One end of a latch's tension spring needs an anchor on the outside of a channel wall, at an M5 screw that stands off the wall on a nut. From that screw, the spring's other post lies 144 mm along and 49 mm up while the latch is shut. The spring should then measure about 131 mm between its hooks, which are of 1.2 mm wire. It pulls with up to 34 N and its hook works in the anchor each time the latch swings 22 degrees. The site is dry but dusty, and 1200 are wanted a year.

Screw and post are 152 mm apart, so the anchor must make up about 21 mm. A flat link does that: a 5.5 mm hole for the screw, and a 4 mm eye 20 mm away, in which the hook pulls toward the far side.

The force is tiny. Beside the eye there is about 10.5 x 1.5 mm of metal, so 34 N gives 2 MPa. What matters is wear, since a moving hook would soon rub through paint or plating and start rust. I therefore use bare stainless sheet, laser-cut and tumbled, so the hook meets no burr.

The link is 15 mm wide with round ends, which gives the screw head a full seat and leaves 3.5 mm of metal beyond the eye. At 1.5 mm the sheet is just thicker than the wire, and the small hook closes round it easily.

CAD program (build123d, mm):

```python
"""Spring tab."""

from build123d import *

CLEAR = {3: 3.4, 4: 4.5, 5: 5.5, 6: 6.6, 8: 9, 10: 10.5, 12: 12.5}  # clearance holes
TAB_T = 1.5
TAB_W = 15
TAB_PITCH = 21
TAB_EYE_D = 4

with BuildPart() as part:
    with BuildSketch():
        SlotCenterPoint((TAB_PITCH / 2 - 1.5, 0), (0, 0), TAB_W)
        Circle(CLEAR[5] / 2, mode=Mode.SUBTRACT)
        with Locations((TAB_PITCH - 1, 0)):
            Circle(TAB_EYE_D / 2, mode=Mode.SUBTRACT)
    extrude(amount=TAB_T)

result = part.part
```
